This part holds a frameless motor's stator and the shaft's front end in a hollow robot joint. Sizes in mm; z = 0 is the reducer's seat, negative toward the motor.

- Reducer: 142 across, twelve M5 on 132 from 0°. Its rim has a 112 bore, free for 3.
- Housing ledge at z = -6, open to 120, at the bottom of a 142 bore; a 3 mm pin on the 132 circle, at 195°.
- Ball bearing 45 x 58 x 7, front face at z = 0.9, held by a plate with four M2.5 on 67 from 45°.
- Shaft seal 45 x 55 x 5, front at z = 8.
- Stator 85, z = -14.5 to -44.5, with windings 5.5 longer at both ends.
- Rear cover at z = -53: spigot 85 x 2, four M4 on 94.5 from 22.5°.
- Motor torque 5.1 N m, shaft thrust 290 N, 2420 rpm. Motor heat must get out. 1,000 a year.

The shaft must run true to the reducer, so one piece carries the bearing, the stator and the pilot. The bearing and stator seats are bored in one chucking. A356 conducts the motor's heat, and a gravity die gives the cup shape with little left to turn.

The 6 mm flange fills the space between ledge and reducer. A pilot of 111.99 mm, 2 mm high, centres it in the 112 mm rim and stays 1 mm short of the reducer's thin wall. The bearing seat is 57.98 mm, a press fit while cold. Some 40 K warmer, the aluminium has grown 0.02 mm more than the steel ring and the press is gone, so the ring goes in with retaining compound. The seat is 6.9 mm deep, so the 7 mm ring stands 0.1 mm proud and the plate clamps it against the shoulder. That takes the 290 N both ways.

A nose of about 63 mm carries the seal and closes the motor off from grease. The body is 104 mm, which leaves 9.5 mm round the stator for the M4 threads and passes the ledge with 8 mm to spare all round.

The part in CadQuery (millimetres):

```python
"""Medium carrier."""

import math
import cadquery as cq

FIT, FIT_SHARE = 0.04, 0.0007  # clearance of a spigot, off its diameter: the least, and as a share of it
REGISTER = 0.01  # clearance of the two pilots that centre a motor shaft in its reducer
SEAT_PRESS = 0.02
LEAD = 0.5  # lead-in chamfer


class Metric:
    def __init__(self, pitch, drill, clear):
        self.pitch, self.drill, self.clear = pitch, drill, clear


METRIC = {
    2.5: Metric(0.45, 2.05, 2.9), 3: Metric(0.5, 2.5, 3.4), 4: Metric(0.7, 3.3, 4.5),
    5: Metric(0.8, 4.2, 5.5), 6: Metric(1, 5, 6.6), 10: Metric(1.5, 8.5, 11),
    12: Metric(1.75, 10.2, 13.5),
}
POINT = 140  # drill point angle
GEAR_SCREWS = 12
REAR_SCREWS = 4
HAT_PILOT = 2
CARTRIDGE_PIN = 3
BEARING_W = 7
SEAL_W = 5
RETAINER_PLATE, RETAINER_SCREWS, PROUD = 2, 4, 0.1  # the fixed outer ring stands proud of its seat, so that the plate clamps it
WINDING_AIR = 1  # at both ends of the potted windings
REAR_FLANGE, REAR_SPIGOT = 10, 2


class Joint:
    """The sizes of the medium joint, and the levels along the axis that follow from them."""

    def __init__(self):
        self.gear_d = 142
        self.gear_circle = 132
        self.gear_m = 5
        self.spline_d = 110
        self.front_bearing = (45, 58)  # 6809
        self.retainer_circle = 67
        self.retainer_m = 2.5
        self.retainer_screw = 6
        self.seal_d = 55  # shaft seal ahead of the front bearing
        self.carrier_d = 104
        self.carrier_flange = 6
        self.rear_m = 4
        self.rear_screw = 18
        self.stator_d = 85
        self.stack = 30
        self.winding = 5.5
        self.stator_rim = 2.2
        self.seat = -self.carrier_flange
        self.hub = self.seat + BEARING_W + 2 + SEAL_W
        self.bearing = self.seat - PROUD  # rear face of the fixed bearing
        self.stack_top = self.seat - RETAINER_PLATE - WINDING_AIR - self.winding
        self.stack_end = self.stack_top - self.stack
        self.carrier_end = self.stack_end - self.winding - WINDING_AIR - REAR_SPIGOT
        self.hat_bore = self.spline_d + 2
        self.rear_circle = (self.carrier_d + self.stator_d) / 2


MEDIUM = Joint()


def broken(outline):
    """An outline of (r, z) corners, with those that carry a third number chamfered by it."""
    points = []
    for before, corner, after in zip(outline[-1:] + outline[:-1], outline, outline[1:] + outline[:1]):
        if not any(corner[2:]):
            points.append(corner[:2])
            continue
        for other in (before, after):
            share = corner[2] / math.dist(corner[:2], other[:2])
            points.append(tuple(a + (b - a) * share for a, b in zip(corner[:2], other[:2])))
    return points


def turned(outline):
    """A round piece, from the outline of its half section."""
    return cq.Workplane("XZ").polyline(broken(outline)).close().revolve(360, (0, 0, 0), (0, 1, 0))


def spigot_radius(d):
    return (d - max(FIT, round(FIT_SHARE * d, 2))) / 2


def drill_depth(m, depth):
    return depth + 2 * METRIC[m].pitch


def tapped(m, depth, d, count, z, start):
    """Blind holes on a bolt circle, upward from z, with the drill's point, and their thread at the major diameter."""
    drill, end = METRIC[m].drill / 2, drill_depth(m, depth)
    point = drill / math.tan(math.radians(POINT / 2))
    hole = turned([(0, 0), (m / 2, 0), (m / 2, depth), (drill, depth), (drill, end), (0, end + point)]).val()
    return (
        cq.Workplane("XY", origin=(0, 0, z))
        .polarArray(d / 2, start, 360, count)
        .eachpoint(lambda place: hole.moved(place), useLocalCoordinates=True)
    )


def carrier_outline(j):
    bearing, stator, body, flange = (j.front_bearing[1] - SEAT_PRESS) / 2, j.stator_d / 2, j.carrier_d / 2, spigot_radius(j.gear_d)
    winding, shoulder, seal, pilot = stator - j.stator_rim + 0.8, j.bearing + BEARING_W, j.seal_d / 2, (j.hat_bore - REGISTER) / 2
    return [(stator, j.carrier_end, LEAD), (body, j.carrier_end, LEAD), (body, j.seat), (flange, j.seat, LEAD), (flange, 0, 0.3),
            (pilot, 0), (pilot, HAT_PILOT, 0.3), (bearing + 2.5, HAT_PILOT),
            (bearing + 2.5, j.hub, LEAD), (seal, j.hub, LEAD), (seal, j.hub - SEAL_W), (bearing - 2.5, j.hub - SEAL_W), (bearing - 2.5, shoulder),
            (bearing, shoulder), (bearing, j.seat, LEAD), (winding, j.seat), (winding, j.stack_top), (stator, j.stack_top)]


def carrier_thread(j):
    return j.rear_screw - REAR_FLANGE + 1.5


def retainer_thread(j):
    return j.retainer_screw - RETAINER_PLATE + 0.7


j = MEDIUM

result = (
    turned(carrier_outline(j))
    .copyWorkplane(cq.Workplane("XY"))
    .polarArray(j.gear_circle / 2, 0, 360, GEAR_SCREWS)
    .hole(METRIC[j.gear_m].clear, j.carrier_flange)
    .polarArray(j.gear_circle / 2, 180 + 180 / GEAR_SCREWS, 360, 1)
    .hole(CARTRIDGE_PIN, j.carrier_flange)
    .cut(tapped(j.rear_m, carrier_thread(j), j.rear_circle, REAR_SCREWS, j.carrier_end, 22.5))
    .cut(tapped(j.retainer_m, retainer_thread(j), j.retainer_circle, RETAINER_SCREWS, j.seat, 45))
)
```
